We need a support under the socket panel of a small rover, where people push plugs in from above. Take x from the centre plane and z from the underside of the deck sheet.

The body's side walls, bare 1.5 mm structural steel at this stage, have their inner faces at x = ±98.5. Within x = ±46 a moulded ledge carries the panel; its underside is at z = -4. Further out, the deck sheet itself lies at z = 0 and wants support too. Fore and aft there are about 5 mm between the ledge's front edge and the socket well. Cables cross below z = -25.

The load is 100 N downward, at worst in the middle. The body is painted after assembly. We build 200 a year.

The gap is narrow fore and aft but deep, so a sheet standing on edge suits it. I cut it flat from 1.5 mm S355, which welds to the walls and is painted with them.

It is 196.8 mm long, which leaves 0.1 mm at each wall. Its top edge reaches the deck at z = 0 outside x = ±48. Between these points it drops to -4.1, just under the ledge.

The lower edge lies at -18 in the middle, so 13.9 mm of depth remains under the ledge. With 100 N at mid-span, 100 × 197 / 4 = 4.9 N m over 48 mm³ gives 102 MPa, well inside S355. Towards the walls the moment falls away, and the depth tapers to 10 mm. The bottom stays 7 mm above the cables.

The model, in CadQuery:

```python
"""Panel rib. Spans between the body's side walls, and takes the push on the control panel's plugs and button.
Drawn lying flat: y here is the brief's z, and the sheet's thickness runs along z."""

import cadquery as cq

STEEL = 1.5
CHEEK_X = 100
RIB_END_H = 10
RIB_H = 18
SHELL_Y = 258
REAR_NOTCH = [(46, 178), (64, SHELL_Y)]
LEDGE_T = 4


def both(half):
    """A symmetric outline from its +x half."""
    return [*half, *[(-x, y) for x, y in reversed(half)]]


half, notch = CHEEK_X - STEEL - 0.1, REAR_NOTCH[0][0] + 2
rib = (
    cq.Workplane("XY")
    .polyline(both([(notch + 12, -RIB_H), (half - 16, -RIB_END_H), (half, -RIB_END_H), (half, 0), (notch, 0), (notch, -LEDGE_T - 0.1)]))
    .close()
    .extrude(STEEL)
    .edges("|Z")
    .edges(cq.selectors.BoxSelector((-notch - 1, -LEDGE_T - 1, -1), (notch + 1, 1, STEEL + 1)))
    .fillet(1)
)

result = rib
```
